Needed 60,000 times a year, this is the outer half of a toy robot's left thigh, which swings 10 degrees each way and carries up to 5.8 N when the robot is lifted by its foot. From the hip axis on the plane where it meets the inner half, a 4 mm shaft passes at the datum with its clip 7.6 mm outboard; the boot's knee sleeve, 43 mm below, tapers from 7.7 mm at the plane to 7.4 mm at 9 mm outboard, where the boot's cheek stands at 9.2 mm. A link 3.6 mm thick, with an 8.6 mm eye on a 5 mm shaft 19 mm behind the hip, runs down inside on the plane and out behind the knee with two 0.9 mm leads, and a removable trim panel lies on the outside, with 3 mm pegs 8 mm behind and 17 below, and 10 mm behind and 7 above, and one 2.3 mm screw 11.5 mm behind and 1.5 below. The inner half's two 4.6 mm screw posts end 1.5 mm inboard of the plane, 5 mm ahead and 20 below, and 2 mm ahead and 10.5 above.

The clip at 7.6 mm settles the outer face: it is flat at 7.4 mm, which leaves 0.2 mm to the clip. The part is a 1.8 mm ABS shell, moulded and opened sideways. The flat steps out to the knee's tongue 34 mm below the hip, and the hollow follows 1.8 mm lower, at 35.8 mm, which keeps the full wall there. If both stepped out at the same height, only 0.3 mm of plastic, 12 mm wide, would join the flat to the tongue's face.

- Hip: a bore through a 7.2 mm boss, 4.3 mm at the outer face, where the shaft bears, and 4.4 mm at the plane for draft.
- Knee: a 16 mm round tongue, 8.9 mm deep, leaves 0.3 mm to the boot's cheek. Its bore tapers with the sleeve at about 0.2 mm of clearance.
- Link: a fence holds the upper eye in line while the leg slides on, and two rails, 0.3 mm off its face, keep it on its shaft. The shell is open behind the knee for the link and leads.
- Panel: two 3.2 mm holes for its pegs and a cored post for one screw, so the clip stays within reach.

Two sunk bosses take the screws that close the thigh.

CAD program (CadQuery, mm):

```python
"""Thigh outer left. x runs outboard from the plane where the halves meet, y to the rear and z up; the hip axis lies at y = 12, z = 130."""

import math
import cadquery as cq

WALL = 1.8
DRAFT, RIB_DRAFT, PIN_DRAFT, SKIN_DRAFT = 1, 0.7, 0.6, 2
PILOT_D, CLEAR_D, POST_D, WELL_D, WELL_BOSS_D = 1.8, 2.5, 4.6, 4.9, 7.3
SEAT, SPIGOT = 1.6, 1.2  # plastic under a head; how far a post enters its socket
HIP_Y = 12
HIP_Z = 130
KNEE_Z = 87
LINK_Y = 31
HIP, KNEE = (HIP_Y, HIP_Z), (HIP_Y, KNEE_Z)
HIP_BORE = 4.25
HIP_BOSS_D = 7.2
LINK_SHAFT_D = 5
THIGH = ((97.3, -3, 26, 10.5, 3.4, 3.4), (100, -5, 29.5, 11.8, 3.4, 3.4), (108, -7.5, 35, 12.5, 3.4, 3.6), (122, -8, 38, 12.5, 3.6, 4.5), (135, -6, 38, 12.5, 3.6, 4.5),
         (143, -1, 33, 12, 3.4, 3.6), (148, 5, 26, 10, 3, 3), (150, 10, 20, 7, 3, 3))
THIGH_FLAT = 7.4
THIGH_PANEL_PEGS = ((20, 113), (22, 137))
PANEL_SCREW = (23.5, 128.5)
THIGH_SCREWS, THIGH_JOINT = ((7, 110), (10, 140.5)), -1.5
KNEE_TONGUE_D = 16
KNEE_GAP = 9.2
KNEE_SLEEVE_D = 8
LINK_THICKNESS = 3.6
LINK_EYE_D = 8.6


def slope(degrees):
    return math.tan(math.radians(degrees))


def prism(y0, y1, z0, z1, start, end, radius=0, draft=DRAFT):
    """A rectangle drawn from start to end along x; it narrows toward end by its draft."""
    shrink = slope(draft) * abs(end - start)
    base = cq.Sketch().rect(y1 - y0, z1 - z0)
    tip = cq.Sketch().rect(y1 - y0 - 2 * shrink, z1 - z0 - 2 * shrink)
    if radius:
        base = base.vertices().fillet(radius).reset()
        tip = tip.vertices().fillet(radius - shrink).reset()
    return (
        cq.Workplane("YZ", origin=(start, (y0 + y1) / 2, (z0 + z1) / 2))
        .placeSketch(base, tip.moved(cq.Location(cq.Vector(0, 0, end - start))))
        .loft(ruled=True)
    )


def turned(at, profile):
    """A solid of revolution from (diameter, height) pairs, about the line along x through at."""
    section = [(profile[0][1], 0), *((h, d / 2) for d, h in profile), (profile[-1][1], 0)]
    plane = cq.Plane(origin=(0, *at), xDir=(1, 0, 0), normal=(0, -0.8, 0.6))
    return cq.Workplane(plane).polyline(section).close().revolve(360, (0, 0), (1, 0))


def rod(at, d, start, end, draft=0):
    """A pin, boss or bore of diameter d at start; it narrows toward end by its draft."""
    return turned(at, [(d, start), (d - 2 * slope(draft) * abs(end - start), end)])


def totals(steps):
    """The running totals of the steps, from 0."""
    marks = [0]
    for step in steps:
        marks.append(marks[-1] + step)
    return marks


def reached(marks, value):
    """How many of the rising marks lie at or below this value."""
    return sum(mark <= value for mark in marks)


def fair(rows, count=240):
    """Rows at close steps, on curves that pass through the given ones and never overshoot them."""
    steps = [math.hypot(b[0] - a[0], max(abs(v - u) for u, v in zip(a[1:4], b[1:4]))) for a, b in zip(rows, rows[1:])]
    rates = [[(v - u) / h for u, v in zip(a, b)] for a, b, h in zip(rows, rows[1:], steps)]
    slopes = [rates[0], *([2 * p * q / (p + q) if p * q > 0 else 0 for p, q in zip(a, b)] for a, b in zip(rates, rates[1:])), rates[-1]]
    marks, out = totals(steps), []
    for i in range(count + 1):
        k = min(reached(marks, marks[-1] * i / count), len(steps)) - 1
        t, h = (marks[-1] * i / count - marks[k]) / steps[k], steps[k]
        out.append([(1 + 2 * t) * (1 - t) ** 2 * a + t * (1 - t) ** 2 * h * p + t * t * (3 - 2 * t) * b + t * t * (t - 1) * h * q
                    for a, b, p, q in zip(rows[k], rows[k + 1], slopes[k], slopes[k + 1])])
    return out


def between(rows, column, value):
    """The row at which a rising column has this value."""
    k = min(max(reached([r[column] for r in rows], value), 1), len(rows) - 1)
    t = min(max((value - rows[k - 1][column]) / (rows[k][column] - rows[k - 1][column]), 0), 1)
    return [a + (b - a) * t for a, b in zip(rows[k - 1], rows[k])]


def stations(rows, inset):
    """Evenly spaced rows of the surface that lies inset under the given one."""
    fine, sunk = fair(rows), []
    first, last = fine[0][0], fine[-1][0]
    for row in fine:
        s = first + inset + (row[0] - first) * (last - first - 2 * inset) / (last - first)
        near = [(r, math.sqrt(inset ** 2 - (r[0] - s) ** 2)) for r in fine if abs(r[0] - s) < inset] + [(between(fine, 0, s), inset)]
        sunk.append([s, max(r[1] + d for r, d in near), min(r[2] - d for r, d in near), min(r[3] - d for r, d in near), *between(fine, 0, s)[4:]])
    run = totals(math.hypot(b[0] - a[0], max(abs(v - u) for u, v in zip(a[1:4], b[1:4]))) for a, b in zip(sunk, sunk[1:]))
    marked, count = [[m, *r] for m, r in zip(run, sunk)], max(36, round(run[-1] / 1.2))
    table = [between(marked, 0, run[-1] * i / (count - 1))[1:] for i in range(count)]
    for _ in range(3):
        table[1:-1] = [[(u + 2 * v + w) / 4 for u, v, w in zip(*three)] for three in zip(table, table[1:], table[2:])]
    return table


def hull(rows, inset=0, draft=SKIN_DRAFT):
    """One half of a sculpted body, from its parting plane outward, or the surface inset under it.
    A row is (z, y from, y to, depth along x, fullness of the two corners): fullness 2 is an ellipse and 6 nearly square."""
    table = stations(rows, inset)
    count = len(table)
    lean, grid = slope(draft), []
    for k, (s, a0, a1, depth, n0, n1) in enumerate(table):
        top, tilt, quarters = (a0 + a1) / 2, lean * (1 - 2 * k / (count - 1)), []
        for rim, power in ((a0, n0), (a1, n1)):
            turns = [(i / 60) ** 2 * (3 - i / 30) * math.pi / 2 for i in range(61)]
            rises = [(math.sin(t) ** (2 / power) * depth, abs(math.cos(t)) ** (2 / power)) for t in turns]
            fine = [(top + (rim - top - math.copysign(min(lean * b, abs(rim - top) / 2), rim - top)) * f, b) for b, f in rises]
            stretch = max(1, abs(rim - top) / (2.5 * depth))  # keeps enough points on the rim of a shallow body
            run = totals(math.hypot(q[0] - p[0], stretch * (q[1] - p[1])) for p, q in zip(fine, fine[1:]))
            quarters.append([between([[m, *p] for m, p in zip(run, fine)], 0, run[-1] * i / 16)[1:] for i in range(17)])
        grid.append([cq.Vector(b, a, s + tilt * b) for a, b in quarters[0] + quarters[1][-2::-1]])
    skin = cq.Face.makeSplineApprox(grid, tol=0.04, minDeg=3, maxDeg=3)
    edges = sorted(skin.Edges(), key=lambda e: e.BoundingBox().xlen)
    rims, ends = edges[:2], edges[2:]
    chords = [cq.Edge.makeLine(e.startPoint(), e.endPoint()) for e in ends]
    loops = [[*rims, *chords], *([e, c] for e, c in zip(ends, chords))]
    caps = [cq.Face.makeFromWires(cq.Wire.assembleEdges(loop)) for loop in loops]
    return cq.Workplane(obj=cq.Solid.makeSolid(cq.Shell.makeShell([skin, *caps])).fix())


def well_boss(at, level, end):
    return rod(at, WELL_BOSS_D, level - SPIGOT, end, -DRAFT)


def well(at, level, socket=SPIGOT, reach=45):
    """The socket for the post, the screw's hole, and the well that its head lies in."""
    steps = [(POST_D + 0.3, -socket - 0.1), (POST_D + 0.2, 0), (CLEAR_D, 0), (CLEAR_D, SEAT), (WELL_D, SEAT), (WELL_D + 2 * slope(RIB_DRAFT) * reach, reach)]
    return turned(at, [(d, level + h) for d, h in steps])


def thigh_body(inset=0):
    radius = KNEE_TONGUE_D / 2
    tongue = prism(HIP_Y - radius + inset, HIP_Y + radius - inset, KNEE_Z - radius + inset, 104 - inset,
                   0, KNEE_GAP - 0.3 - inset, radius - 0.1 - inset)
    # the hollow steps out a wall lower than the outside
    flat = cq.Workplane("XY", origin=(THIGH_FLAT - inset, -20, 96 - inset)).box(20 - THIGH_FLAT + inset, 70, 64 + inset, centered=False)
    return hull(THIGH, inset).union(tongue).cut(flat)


def link_slot():
    """The opening behind the knee for the link and the motor's leads."""
    return prism(21.5, 40, 94, 116, -1, 3)


def link_guides():
    """A fence that holds the link's upper eye in line while the leg goes on, and two rails that keep it on its shaft."""
    eye, shaft, face = LINK_EYE_D / 2, LINK_SHAFT_D / 2, LINK_THICKNESS / 2 + 0.3
    spans = ((-eye - 1.8, -eye - 0.6, 0), (-eye - 1, -shaft - 0.6, face), (shaft + 0.3, 9, face))
    return [prism(LINK_Y + front, LINK_Y + back, HIP_Z - 6, HIP_Z + 6, top, 20, draft=-PIN_DRAFT) for front, back, top in spans]


def make_thigh_outer_left():
    room = (
        thigh_body(WALL)
        .cut(rod(HIP, HIP_BOSS_D, 0, 20, -RIB_DRAFT))
        .cut(rod(KNEE, 13, 0, 20, -RIB_DRAFT))
        .cut(rod(PANEL_SCREW, POST_D, 1.2, 20, -RIB_DRAFT))
    )
    for at in THIGH_SCREWS:
        room = room.cut(well_boss(at, THIGH_JOINT, 20))
    for guide in link_guides():
        room = room.cut(guide)

    part = thigh_body().cut(room)
    for at in THIGH_SCREWS:
        part = part.union(well_boss(at, THIGH_JOINT, 0))
    for at in THIGH_SCREWS:
        part = part.cut(well(at, THIGH_JOINT))
    part = (
        part.cut(rod(HIP, HIP_BORE, 9, -1, -PIN_DRAFT))
        .cut(rod(KNEE, KNEE_SLEEVE_D - 0.4, 9, -1, -DRAFT))
        .cut(link_slot())
        .cut(rod(PANEL_SCREW, PILOT_D, THIGH_FLAT + 0.2, THIGH_FLAT - 6.6, PIN_DRAFT))
    )
    for at in THIGH_PANEL_PEGS:
        part = part.cut(rod(at, 3.2, THIGH_FLAT - 3, 20))
    return part


result = make_thigh_outer_left()
```
